A push button with a 16 mm threaded barrel is screwed into a plastic forearm shell from outside, square to the forearm's axis, and its nut, 18 mm across flats and 3 mm thick, lies where no spanner reaches. Design what holds that nut: its bearing face must lie 20 mm from the forearm's axis, while the shell's inner wall is a tapering tube, about 23.7 mm in radius at the button and narrowing by 2.1 mm in every 20 mm toward the wrist. It stays hidden, sees only hand tightening and thumb pressure, and is needed 500 times a year.

The nut needs a flat seat and must not turn, but the wall behind it is curved and tapered. The saddle fills that gap: one side copies the shell's inside with 0.05 mm left for glue, and the other gives the nut a flat seat, 20 mm from the axis.

A hexagonal pocket 18.4 mm across flats and 2.5 mm deep keeps the nut from turning; the nut still stands out by 0.5 mm. The pocket is open toward the axis and leaves 0.2 mm of play on each side, so the nut is glued in, its thread kept clean, before the saddle goes into the shell. Otherwise it would drop out, or the barrel would push it out. The wall round it is 1.5 mm thick. A 16.4 mm hole passes the barrel.

Tightening the button squeezes the saddle between nut and shell, so the glue mainly keeps it in place before the button goes in. At 500 hidden pieces a year a mould isn't worth buying. Sintered PA12 gives the curved face and the pocket with no draft.

CAD program (CadQuery, mm):

```python
"""Power saddle."""

import math
import cadquery as cq

GLUE_GAP, PRINT_PLAY = 0.05, 0.2
SHELL_WALL = 2.2
SHELL_ROWS = [  # x, half width, front, back, fullness of the front
    (-10, 37.5, 37.0, 36.2, 4.6), (10, 37.2, 36.2, 36.0, 4.4), (30, 36.9, 35.3, 35.8, 3.9), (50, 36.5, 34.2, 35.6, 3.3),
    (70, 36.0, 33.0, 35.3, 2.85), (90, 35.3, 31.7, 35.0, 2.55), (110, 34.2, 30.7, 34.1, 2.4), (130, 32.8, 29.8, 32.7, 2.3),
    (150, 31.1, 28.8, 31.1, 2.2), (170, 29.3, 27.8, 29.3, 2.1), (190, 27.3, 26.6, 27.3, 2), (210, 25.2, 25.1, 25.2, 2),
    (230, 24.3, 24.3, 24.3, 2), (250, 24.0, 24.0, 24.0, 2), (270, 23.8, 23.8, 23.8, 2), (290, 23.6, 23.6, 23.6, 2),
    (310, 23.4, 23.4, 23.4, 2), (330, 23.2, 23.2, 23.2, 2)]
BUTTONS = {  # x, side, seat height, nut height, barrel, head, head height, cap, travel, thread length, depth, tab length, nut
    "power": (203, 1, 26.2, 20, 16, 18, 2, 12, 2.5, 15, 26, 7, 18)}
SADDLE = (1.7, 2.5)  # round a switch nut: wall and print play together, depth


def polar(radius, angle, centre=(0, 0)):
    return centre[0] + radius * math.cos(math.radians(angle)), centre[1] + radius * math.sin(math.radians(angle))


def forearm_body(grow=0.0):
    """The forearm's smooth outside, or a skin that lies so far off it."""
    sections, count = [], 32
    for x, half, front, back, fullness in SHELL_ROWS:
        points = []
        for k in range(count):
            y, z = polar(1, 225 + 360 * k / count)
            depth, power = (front, fullness) if y > 0 else (back, 2)
            radius = (abs(y / (depth + grow)) ** power + abs(z / (half + grow)) ** power) ** (-1 / power)
            points.append(cq.Vector(x, radius * y, radius * z))
        edge = cq.Edge.makeSpline(points, periodic=True, parameters=list(range(count + 1)))
        sections.append(cq.Wire.assembleEdges([edge]))
    return cq.Solid.makeLoft(sections)


name = "power"

x, _, seat, height, barrel, *_, across = BUTTONS[name]
corners = 2 / math.cos(math.radians(30))  # a hexagon's width over corners, per distance from centre to flat
saddle_foot = cq.Workplane("XY", origin=(x, 0, height - SADDLE[1]))
nut_pocket = saddle_foot.polygon(6, (across / 2 + PRINT_PLAY) * corners).extrude(SADDLE[1])
saddle = (
    saddle_foot
    .polygon(6, (across / 2 + SADDLE[0]) * corners)
    .circle(barrel / 2 + PRINT_PLAY)
    .extrude(seat - height + SADDLE[1])
    .cut(nut_pocket)
    .intersect(cq.Workplane(obj=forearm_body(-SHELL_WALL - GLUE_GAP)))
)

result = saddle
```
